An encoder must sit 60 mm behind a servo motor, in line with it, and the coupling between them must stay within reach. Measure from the motor's rear face; up is 90°.

Motor: pilot 31.71 × 4.6 mm, four M3 threads on a 48 mm circle at 0°. Encoder, at 60 mm: pilot 31.71 × 7.6 mm, flange 63.5 mm, held by clamps with four M4 screws on a 55 mm square, reaching 7 mm in. It weighs 0.45 kg.

The coupling is 25.4 mm across, from 7.3 to 39.3 mm. Its M3 clamp screws lie at 10.6 and 36 mm, 8 mm off the axis, and need a key from the side.

Two cable plugs, up to 24 mm across, lie above, centred 41 mm over the axis and 14.3 mm to either side, and end by 47 mm. They draw straight back 12 mm to come off. The part must weigh under 0.4 kg. It works in dust and oil mist. 500 a year.

Coaxial registers matter most, so both are one 31.75 mm bore, cut in one pass through a solid block. At 500 a year, milling from 6061 needs no tooling, and the part weighs about 0.32 kg; in steel it would be 0.94 kg. It stays bare.

The block is 70 mm square. Two crossing windows, 38 × 36 mm, leave four corner pillars and open the coupling from every side. Their 5.2 mm corners suit a 10 mm cutter. The motor-side wall is 11.3 mm, and the encoder-side flange 12.7 mm, which holds the M4 threads blind.

The motor's screws sit on the wall, inside the windows. Four 6 mm holes in the flange pass their 5.5 mm heads and the key.

The clamp screw at 10.6 mm is hidden by the wall, so a 4 mm side hole leads to it. The top is stepped down to 28.6 mm above the axis, 0.4 mm below the plugs. But the flange behind them rises to 35 mm, 6 mm above their underside, and whole it would leave them 0.3 mm of the 12 mm that they need to come off. So it has two notches right through, of 12.5 mm radius about the plugs' axes. The plugs draw back through them to 59 mm, with 0.5 mm of room around; the notches leave 4.4 mm of wall beside the M4 threads.

CAD program (OpenSCAD, mm):

```openscad
/* Adapter. */

$fn = 96;
eps = 0.01;

PITCH = 0.7;  // M4
CLEAR = 3.4;  // M3
LEAD = 0.3;  // lead-in at both ends of the bore
MOTOR_L = 118;
SCREW_R = 24;  // radius of the circle of the screws into the motor
REGISTER_D = 31.75;  // the adapter's bore, for the pilots of motor and encoder
ADAPTER = 70;
ADAPTER_L = 60;
ADAPTER_STEP = 28.6;
ADAPTER_FLANGE_T = 12.7;
WINDOW_L = 36;
WINDOW_W = 38;
WINDOW_R = 5.2;
ADAPTER_WALL = ADAPTER_L - ADAPTER_FLANGE_T - WINDOW_L;
ACCESS_D = 6;  // holes for the screws into the motor and their key
CLAMP_TAP = 8.2;  // depth of the clamps' threads
CLAMP_D = 4;
CLAMP_SQUARE = 55;
// the plugs' axes, to either side and above; the notches through which they draw back
PORT_Y = 14.3;
PORT_Z = 41;
PLUG_NOTCH_D = 25;
KEY_HOLE_D = 4;  // from +x, 8 mm below the axis, for the key of the coupling's motor-side clamp screw; the shaft is turned until the screw faces it
COUPLING_X = 125.3;  // like MOTOR_L, from the motor's front face; the part's z = 0 is the motor's rear face
PINCH_X = 8;
PINCH_Z = 3.3;

window_z = ADAPTER_WALL + WINDOW_L / 2;

// A round cutter from z0 to z1.
module bore(d, z0, z1) {
    translate([0, 0, z0])
        cylinder(d = d, h = z1 - z0);
}

// A blind thread down from z = 0, drilled three pitches deeper.
module tapped(d, pitch, depth) {
    bore(d, -depth, eps);
    bore(d - pitch, -depth - 3 * pitch, eps);
}

module window() {
    linear_extrude(ADAPTER + 2 * eps, center = true)
        translate([0, window_z])
            offset(r = WINDOW_R)
                square([WINDOW_W - 2 * WINDOW_R, WINDOW_L - 2 * WINDOW_R], center = true);
}

// The through bore, with a chamfer at each end.
module register_bore() {
    r = REGISTER_D / 2;
    rotate_extrude()
        polygon([
            [0, -eps],
            [r + LEAD + eps, -eps],
            [r, LEAD],
            [r, ADAPTER_L - LEAD],
            [r + LEAD + eps, ADAPTER_L + eps],
            [0, ADAPTER_L + eps]
        ]);
}

difference() {
    translate([-ADAPTER / 2, -ADAPTER / 2, 0])
        cube([ADAPTER, ADAPTER, ADAPTER_L]);

    // room for the two plugs
    translate([-ADAPTER / 2 - eps, ADAPTER_STEP, -eps])
        cube([ADAPTER + 2 * eps, ADAPTER, ADAPTER_L - ADAPTER_FLANGE_T + eps]);

    rotate([90, 0, 0]) window();
    rotate([90, 0, 90]) window();

    register_bore();

    for (a = [0 : 90 : 270])
        rotate([0, 0, a])
            translate([SCREW_R, 0, 0]) {
                bore(CLEAR, -eps, ADAPTER_WALL + eps);
                bore(ACCESS_D, ADAPTER_L - ADAPTER_FLANGE_T - eps, ADAPTER_L + eps);
            }

    // through the flange, and clear of the window's round corners
    for (x = [-PORT_Y, PORT_Y])
        translate([x, PORT_Z, 0])
            bore(PLUG_NOTCH_D, ADAPTER_L - ADAPTER_FLANGE_T - WINDOW_R, ADAPTER_L + eps);

    for (i = [-1, 1], j = [-1, 1])
        translate([i * CLAMP_SQUARE / 2, j * CLAMP_SQUARE / 2, ADAPTER_L])
            tapped(CLAMP_D, PITCH, CLAMP_TAP);

    translate([0, -PINCH_X, COUPLING_X + PINCH_Z - MOTOR_L])
        rotate([0, 90, 0])
            bore(KEY_HOLE_D, 0, ADAPTER / 2 + eps);
}
```
